This is the rear wall of a server power supply, between a channel-shaped base and its cover. It holds the fan and the mains inlet. Origin: outer face x = 0, case centre y = 0, case underside z = 0.

- Base: 72.6 wide inside, floor top at z = 0.8; the floor has a notch 22 wide and 0.8 deep at y = -22. M3 screws enter through the sides at x = 7, z = 11 and 33.5.
- Cover: underside at z = 40, M3 screw at (5.5, -20.5), open above the fan.
- Fan: 40 mm frame centred on (y 10.5, z 21), four 4 mm thread-forming screws 32 apart, bore 38. It blows outward.
- Inlet: body 19.5 × 27 centred on (-22, 17), flange 22.5 × 30.5 outside, catches 0.8 behind the flange.
- Chassis wall outside: M3 screws at z = 36.4, y = -29 and -12.
- The cord pushes with 60 N and pulls with 50 N.
- No 12 mm finger may reach the fan.
- Quantity: 50,000 a year.

The inlet's catches call for 0.8 sheet, so the panel is galvanised steel from a progressive die. Two side flanges 12 long and an ear under the cover are folded inward. Sheet this thin holds too little thread, so each M3 hole is drawn into a collar that gives 1.8 mm, over three turns.

A push on the cord should not rest on the side screws alone. A tongue 21 wide below the inlet sits in the floor notch and bears on 0.7 mm of its height: 60 / (21 × 0.7) = 4 MPa. On a pull the panel lies against the chassis wall.

The upper fan screws are at z = 37 and their countersinks reach z = 40, so the panel rises to 41 behind the fan to keep 1 mm of metal above them.

The grille has 37 square holes of 4.5 with 1 mm webs, which pass air but no finger. The inlet's opening has 0.3 play in all.

The model, in FreeCAD:

```python
"""Fan panel."""

from math import hypot, sqrt
import FreeCAD as App
import Part
from FreeCAD import Vector

WIDTH = 76
HEIGHT = 40.8
SHEET, BEND_R, RELIEF, CORNER_R = 0.8, 1, 1, 0.5  # gauge and bend radius
ROUND = SHEET + BEND_R
ROOF = HEIGHT - SHEET
FIT = 0.1  # play a side between cover, base and end panels, which the screws draw shut
BASE_HALF = WIDTH / 2 - SHEET - FIT
INSIDE_HALF = BASE_HALF - SHEET
PANEL_HALF = INSIDE_HALF - FIT
WALL_TOP = HEIGHT - ROUND
M3 = 3
M4 = 4
COLLAR_H = 1
HEAD_RIM = 1
SEAT_H = 0.45
REAR_SCREW = (5.5, -20.5)
SIDE_INSET, LOW_Z, HIGH_Z = 7, 11, 33.5
FLANGE, EAR_W, EAR_L = 12, 8, 10  # flanges of the end panels
FACE_HALF = PANEL_HALF - ROUND - RELIEF
VENT_R = 0.6
FAN = 40
FAN_PITCH = 32
FAN_GAP = 0.2  # over the floor
FAN_Y, FAN_TOP = 10.5, SHEET + FAN_GAP + FAN
FAN_Z = FAN_TOP - FAN / 2
FAN_SCREWS = [(FAN_Y + i * FAN_PITCH / 2, FAN_Z + j * FAN_PITCH / 2) for i in (-1, 1) for j in (-1, 1)]
GRILLE, GRILLE_PITCH = 4.5, 5.5
GRILLE_HOLES = [(FAN_Y + i * GRILLE_PITCH, FAN_Z + j * GRILLE_PITCH) for i in range(-3, 4) for j in range(-3, 4) if hypot(i, j) < 3.5]
INLET_Y = -22
INLET_Z = 17
INLET_W = 19.5
INLET_H = 27
INLET_PLAY = 0.3
CHASSIS_HOLES = [(REAR_SCREW[1] + side * 8.5, 36.4) for side in (-1, 1)]  # M3; heads 7 across clear the inlet's flange
TONGUE_W = 21  # under the inlet, it passes the push of the cord into a notch in the floor; the chassis wall takes the pull

X_AXIS = Vector(1, 0, 0)


def seat_sizes(d):
    """Hole and mouth of the countersink for a screw of diameter d."""
    return d + 2 * (HEAD_RIM - SEAT_H), d + 2 * HEAD_RIM


def plate(y, z, width, height):
    """Rectangle of sheet at x = 0, centred on (y, z)."""
    return Part.makeBox(SHEET, width, height, Vector(0, y - width / 2, z - height / 2))


def rounded_cutter(points, width, height, radius):
    """Cutter through the wall at x = 0 for rounded rectangles at the (y, z) points."""
    cutters = []
    for y, z in points:
        block = plate(y, z, width, height)
        edges = [e for e in block.Edges if e.BoundBox.XLength > SHEET / 2 and e.BoundBox.YLength < 0.01 and e.BoundBox.ZLength < 0.01]
        cutters.append(block.makeFillet(radius, edges))
    return Part.makeCompound(cutters)


def bent_block(x, half, radius):
    """Block from x toward +x, its two upright edges at x rounded."""
    block = Part.makeBox(FLANGE, 2 * half, WALL_TOP - ROUND, Vector(x, -half, ROUND))
    edges = [e for e in block.Edges if e.BoundBox.ZLength > 1 and e.CenterOfMass.x < x + 0.01]
    return block.makeFillet(radius, edges)


def end_panel(ear, more_threads=()):
    """A wall at x = 0 with two side flanges and an ear under the cover, all toward +x, and their tapped collars."""
    root = ROOF - ROUND - CORNER_R
    threads = [((SIDE_INSET, side * PANEL_HALF, at), (0, -side, 0)) for side in (-1, 1) for at in (LOW_Z, HIGH_Z)]
    threads += [((*ear, ROOF), (0, 0, -1)), *[((0, *at), (1, 0, 0)) for at in more_threads]]

    inside = bent_block(SHEET, PANEL_HALF - SHEET, BEND_R)
    wall = bent_block(0, PANEL_HALF, ROUND).cut(inside)
    face = plate(0, (SHEET + ROOF) / 2, 2 * FACE_HALF, ROOF - SHEET)
    notch = rounded_cutter([(ear[1], ROOF)], EAR_W + 2 * RELIEF, 2 * (ROOF - root), CORNER_R)

    def at(x, z):
        return Vector(x, ear[1] + EAR_W / 2, z)

    def bend_middle(radius):
        return at(ROUND - radius * sqrt(0.5), ROOF - ROUND + radius * sqrt(0.5))

    profile = Part.Wire([
        Part.LineSegment(at(0, root), at(0, ROOF - ROUND)).toShape(),
        Part.Arc(at(0, ROOF - ROUND), bend_middle(ROUND), at(ROUND, ROOF)).toShape(),
        Part.LineSegment(at(ROUND, ROOF), at(EAR_L, ROOF)).toShape(),
        Part.LineSegment(at(EAR_L, ROOF), at(EAR_L, ROOF - SHEET)).toShape(),
        Part.LineSegment(at(EAR_L, ROOF - SHEET), at(ROUND, ROOF - SHEET)).toShape(),
        Part.Arc(at(ROUND, ROOF - SHEET), bend_middle(BEND_R), at(SHEET, ROOF - ROUND)).toShape(),
        Part.LineSegment(at(SHEET, ROOF - ROUND), at(SHEET, root)).toShape(),
        Part.LineSegment(at(SHEET, root), at(0, root)).toShape(),
    ])
    tab = Part.Face(profile).extrude(Vector(0, -EAR_W, 0))
    body = wall.fuse(face).cut(notch).fuse(tab).removeSplitter()

    for radius, join in (((M3 + SHEET) / 2, True), (M3 / 2, False)):
        for origin, normal in threads:
            cylinder = Part.makeCylinder(radius, SHEET + COLLAR_H, Vector(*origin), Vector(*normal))
            body = body.fuse(cylinder) if join else body.cut(cylinder)
    return body.removeSplitter()


panel = (
    end_panel(REAR_SCREW, CHASSIS_HOLES)
    .fuse(plate(FAN_Y, ROOF, FAN, 2 * (FAN_TOP - ROOF)))
    .fuse(plate(INLET_Y, SHEET, TONGUE_W, 2 * (SHEET - FIT)))
    .removeSplitter()
    .cut(rounded_cutter(GRILLE_HOLES, GRILLE, GRILLE, VENT_R))
    .cut(rounded_cutter([(INLET_Y, INLET_Z)], INLET_W + INLET_PLAY, INLET_H + INLET_PLAY, VENT_R))
)

hole, mouth = seat_sizes(M4)
for y, z in FAN_SCREWS:
    panel = panel.cut(Part.makeCylinder(hole / 2, SHEET, Vector(0, y, z), X_AXIS))
    panel = panel.cut(Part.makeCone(mouth / 2, hole / 2, SEAT_H, Vector(0, y, z), X_AXIS))

result = panel.removeSplitter()
Part.show(result)
```
